Gear oil in a robot's wrist housing must be kept out of the dry forearm behind it, where a 40 mm shaft passes through. Measured inward from the housing's rear rim, there is a 144 mm bore 6 mm deep, a ring of screw heads between 108 and 140 mm across that begins at 12 mm, and a turning gear face at 22 mm. The shaft's sealing surface begins at 9 mm, and a 46 mm hub turning with it reaches in to 5.5 mm. The rim has six M5 threads on a 156 mm circle, and outside it the room is 168 mm across. A 40 x 62 x 7 mm lip seal is to be used; 400 sets a year.

The plate is round throughout and carries only a seal, so it is turned from 6061-T6 and then drilled. Aluminium keeps weight off the end of the arm.

A flange 165 mm across and 4 mm thick lies on the rim inside the 168 mm room. Six 5.5 mm holes take its screws. A 143.96 mm spigot, 5 mm deep, centres it in the bore, because the lip must run true to the shaft. This slip fit doesn't hold oil back, so the flange is bedded on the rim in flange sealant, in an unbroken bead inside the screw holes.

The seal has to reach the ground part of the shaft, past the hub. An 80 mm boss therefore goes in to 20 mm, through the middle of the ring of screw heads, and stops 2 mm short of the gear face. The seal's 62 mm seat lies between 13 and 20 mm. Behind it the bore narrows to 52 mm, which gives the seal a shoulder and clears the hub by 3 mm all round.

The part in build123d (millimetres):

```python
"""Seal plate. Z points inward, and z = 0 lies 5 mm inward of the housing's rear rim."""

import math
from typing import NamedTuple
from build123d import *

class Seat(NamedTuple):
    """A round machined face or bore that stands on its floor. No metal is cut inside `clear`; a `fit` is H7, with a lead-in."""
    floor: Plane
    d: float
    depth: float
    clear: float = 0
    fit: bool = False


class Flat(NamedTuple):
    """A pad that is faced down to its floor, or a pocket with round corners."""
    floor: Plane
    w: float
    h: float
    depth: float
    corner: float = 0


class Notch(NamedTuple):
    """A right-angled V across a face, along its x."""
    face: Plane
    length: float


class Holes(NamedTuple):
    """Holes that go in at a face: drilled, "tap"ped, "ream"ed or "spot"-faced. `sink` is a counterbore's diameter and depth, `fine` a fine thread's pitch."""
    face: Plane
    spots: list
    d: float
    depth: float
    kind: str = "drill"
    sink: tuple = ()
    fine: float = 0

    @property
    def pitch(self):
        return self.fine or PITCH[self.d]


class Round(NamedTuple):
    """A turned piece along Z from `start`: steps (diameter, end) outside and inside, and grooves (diameter, start, width)."""
    start: float
    outside: list
    inside: list = []
    grooves: list = []


class Reducer(NamedTuple):
    """A cycloidal reducer: its case seats on z = 0, the body lies below, the flange and the carrier's face above."""
    body_d: float
    body_l: float
    flange_d: float
    flange_t: float
    out_d: float
    out_z: float
    case_spots: list
    case_m: int
    out_spots: list
    out_m: int
    dowel: tuple
    bores: list
    pin_spots: list = []


def ring(count, circle, start=0.0, skip=()):
    return [(circle / 2 * cos(start + 360 * k / count), circle / 2 * sin(start + 360 * k / count)) for k in range(count) if k not in skip]


def sin(angle):
    return math.sin(math.radians(angle))


def cos(angle):
    return math.cos(math.radians(angle))


def facing(way, x=0.0, y=0.0, z=0.0, turn=0.0):
    """The plane through a point that looks along "+X", "-Y" and so on."""
    normal = Vector(*(float(way[0] + "1") * (way[1] == axis) for axis in "XYZ"))
    return Plane(Plane((x, y, z), (0, 1, 0) if way[1] == "X" else (1, 0, 0), normal).location * Rot(Z=turn))


MASTERING = {"A1": 40, "A2": -90, "A3": 90, "A4": -15, "A5": 0, "A6": 0}  # the angles, in degrees, at which the robot's axes are calibrated
DRAFT = 1.5
LEAD_IN = 0.5
SLIP = 0.04  # comes off a spigot
WIDE_SLIP = 0.16  # comes off a large spigot that centres no gear
PITCH = {3: 0.5, 4: 0.7, 5: 0.8, 6: 1, 8: 1.25, 10: 1.5, 12: 1.75, 16: 2}
CLEAR = {3: 3.4, 4: 4.5, 5: 5.5, 6: 6.6, 8: 9, 10: 11, 12: 13.5, 16: 17.5}
A4_CIRCLE, A4_STRADDLE = 124, 37.5
A4_CARRIER_SPOTS = ring(12, A4_CIRCLE, skip=(8, 9, 10)) + [spot for side in (-1, 1) for spot in ring(1, A4_CIRCLE, 270 + side * A4_STRADDLE)]
HOLLOW = Reducer(178, 55, 216, 15, 150, 23, ring(16, 196, -3.75), 10, A4_CARRIER_SPOTS, 10, ring(1, A4_CIRCLE, 105)[0], [(46, -50), (64, -30), (58, 3), (82, 23)], ring(1, 196, 180 + MASTERING["A4"]))
INPUT_PINION_D = 30
SEALS = {"Elbow input seal": (INPUT_PINION_D, 46, 8), "A4 input seal": (40, 62, 7), "Stub seal": (25, 40, 7), "Cartridge seal": (30, 42, 7), "Needle seal": (12, 16, 3)}  # shaft, seat, width
NOTCH_DEPTH = 2
TUBE_END = 990
TUBE_R = (115, 108)
HOUSING_SPIGOT = 178
A4_SEAT = 1062
A4_SHORT = (14, 15, 0, 1, 6, 7, 8, 9)  # these case screws hold only the reducer to the housing; the others go on into the forearm
A4_LONG_SPOTS = [s for k, s in enumerate(HOLLOW.case_spots) if k not in A4_SHORT]
A4_SHORT_SPOTS = [HOLLOW.case_spots[k] for k in A4_SHORT]
WRIST_HOUSING = Round(-5, [(HOUSING_SPIGOT - WIDE_SLIP, 0), (2 * TUBE_R[1], A4_SEAT - TUBE_END)], [(144, 1), (142, 12), (HOLLOW.body_d, A4_SEAT - TUBE_END)])
WRIST_HOUSING_HOLES = [Holes(facing("+Z", z=A4_SEAT - TUBE_END), A4_LONG_SPOTS, CLEAR[10], A4_SEAT - TUBE_END), Holes(facing("+Z", z=A4_SEAT - TUBE_END), A4_SHORT_SPOTS, 10, 24, "tap"),
                       Holes(facing("-Z", z=WRIST_HOUSING.start), ring(6, 156, 30), 5, 11, "tap")]
SEAL_PLATE_T, SEAL_PLATE_END = 4, 15
SEAL_PLATE = Round(WRIST_HOUSING.start - SEAL_PLATE_T, [(165, WRIST_HOUSING.start), (WRIST_HOUSING.inside[0][0] - SLIP, 0), (80, SEAL_PLATE_END)],
                   [(52, SEAL_PLATE_END - SEALS["A4 input seal"][2]), (SEALS["A4 input seal"][1], SEAL_PLATE_END)])
SEAL_PLATE_HOLES = Holes(facing("-Z", z=SEAL_PLATE.start), WRIST_HOUSING_HOLES[-1].spots, CLEAR[5], SEAL_PLATE_T)


def spun(points, at=Plane.XY):
    """A solid of revolution about a plane's z, from (radius, z) points."""
    return Solid.revolve(Face(Wire.make_polygon([at.from_local_coords((r, 0, z)) for r, z in points])), 360, Axis(at.origin, at.z_dir))


def rod(rows, at=Plane.XY):
    """A full solid of revolution through (radius, z) rows."""
    return spun([(0, rows[0][1])] * (rows[0][0] > 0) + list(rows) + [(0, rows[-1][1])] * (rows[-1][0] > 0), at)


def frame(w, h, r):
    with BuildSketch() as sketch:
        RectangleRounded(w, h, r)
    return sketch.wire()


def pad(top, w, h, height, r=12, draft=DRAFT):
    """A rounded block that widens from its top face down."""
    grow = height * math.tan(math.radians(draft))
    if not draft:
        return Solid.extrude(Face(frame(w, h, r)), (0, 0, -height)).moved(top.location)
    return Solid.extrude_taper(Face(frame(w + 2 * grow, h + 2 * grow, r + grow)), (0, 0, height), draft).moved(top.offset(-height).location)


def hole_rows(holes):
    """The (radius, z) rows of one hole; a tapped one is drilled three pitches deeper than its thread."""
    r, depth = holes.d / 2, holes.depth
    rows = [(r, -depth), (r, 0)]
    if holes.kind == "tap":
        rows = [(r - holes.pitch / 2, -depth - 3 * holes.pitch), (r - holes.pitch / 2, -depth)] + rows
    if holes.kind == "ream":
        rows = [(r - 0.1, -depth - 1), (r - 0.1, -depth)] + rows
    if holes.sink:
        rows = rows[:-1] + [(r, -holes.sink[1]), (holes.sink[0] / 2, -holes.sink[1]), (holes.sink[0] / 2, 0)]
    return rows


def machine(*features):
    """Cuts seats, flats, notches and holes from the part that is being built."""
    cuts = []
    for f in features:
        if isinstance(f, Seat):
            mouth = [(f.d / 2, f.depth - LEAD_IN), (f.d / 2 + LEAD_IN, f.depth)] if f.fit else [(f.d / 2, f.depth)]
            cuts.append(rod([(f.d / 2, 0), *mouth], f.floor))
        elif isinstance(f, Notch):
            vee = Face(Wire.make_polygon([(-f.length / 2, y, abs(y) - NOTCH_DEPTH) for y in (-NOTCH_DEPTH - 1, 0, NOTCH_DEPTH + 1)]))
            cuts.append(f.face * Solid.extrude(vee, (f.length, 0, 0)))
        elif isinstance(f, Flat) and f.corner:
            cuts.append(pad(f.floor.offset(f.depth), f.w, f.h, f.depth, f.corner, 0))
        elif isinstance(f, Flat):
            cuts.append(Solid.make_box(f.w, f.h, f.depth, Plane(f.floor.location * Pos(-f.w / 2, -f.h / 2))))
        else:
            cuts += [rod(hole_rows(f), Plane(f.face.location * Pos(*spot))) for spot in f.spots]
    add(cuts, mode=Mode.SUBTRACT)


def stepped(start, steps, way):
    """The (radius, z) line of turned steps, outside (way 1) or inside (-1), with a lead-in on each edge that stands out."""
    line, z = [], start
    for k, (d, end) in enumerate(steps):
        r = d / 2
        rises = [max(0, way * (r - steps[j][0] / 2)) if 0 <= j < len(steps) else LEAD_IN for j in (k - 1, k + 1)]
        lead = [rise if rise < 1.8 * LEAD_IN else LEAD_IN for rise in rises]
        line += [(r - way * lead[0], z), (r, z + lead[0]), (r, end - lead[1]), (r - way * lead[1], end)]
        z = end
    return [p for k, p in enumerate(line) if k == 0 or math.dist(p, line[k - 1]) > 1e-6]


def turn(piece):
    """Adds a turned shape to the part that is being built."""
    end = piece.outside[-1][1]
    inside = stepped(piece.start, piece.inside, -1) if piece.inside else [(0, piece.start), (0, end)]
    add(spun(stepped(piece.start, piece.outside, 1) + inside[::-1]))
    for d, z, w in piece.grooves:
        top = next(step for step, to in piece.outside if to >= z + w) / 2
        add(spun([(d / 2, z), (top, z), (top, z + w), (d / 2, z + w)]), mode=Mode.SUBTRACT)


def make_turned(piece, *features):
    with BuildPart() as part:
        turn(piece)
        if features:
            machine(*features)
    return part.part


result = make_turned(SEAL_PLATE, SEAL_PLATE_HOLES)
```
